I need the member that ties the two lower rails of a tracked underwater cleaner together. The rails are stainless square tubes, 40 x 40 x 2 mm, lying fore and aft. Their inner faces stand 290 mm either side of the machine's centreline. The member joins them at rail height, at two places 500 mm apart, and must hold them parallel.

Each track runs 65 mm outboard of its rail's centre. In the worst stance one track carries the whole machine, 2,250 N. That tries to roll the rail with 146 N m, shared by the two members. They live in sandy drinking water and are never painted. We need 40 a year.

The job is to resist a rolling moment of 73 N m at each member, between two faces 580 mm apart. A closed section does this with little weight and also resists twist when the rails meet uneven ground.

I use the rails' own tube, 40 x 40 x 2 mm in stainless steel 316. Its section modulus is about 3,470 mm³, so the stress is 73,000 / 3,470 = 21 MPa. Its upright walls meet the rail's flat side, the weld fills the small gaps at the rail's rounded corners, and one material avoids a galvanic pair there.

The piece is sawn square to 580 mm. It has no holes, so once its ends are welded shut, sand and water have no way in. At 40 a year a saw stop is all the tooling it needs.

CAD program (CadQuery, mm):

```python
"""Cross beam."""

import cadquery as cq

TUBE = 40
TUBE_WALL = 2
TUBE_R = 4
FRAME_Y = 310
FRAME_IN = FRAME_Y - TUBE / 2


def oblong(w, h, r):
    return cq.Sketch().rect(w, h).vertices().fillet(r).reset()


def box_section(size, wall, r):
    return oblong(size, size, r).face(oblong(size - 2 * wall, size - 2 * wall, r - wall), mode="s")


def frame_section():
    return box_section(TUBE, TUBE_WALL, TUBE_R)


beam = cq.Workplane("XY").placeSketch(frame_section()).extrude(FRAME_IN, both=True)

result = beam
```
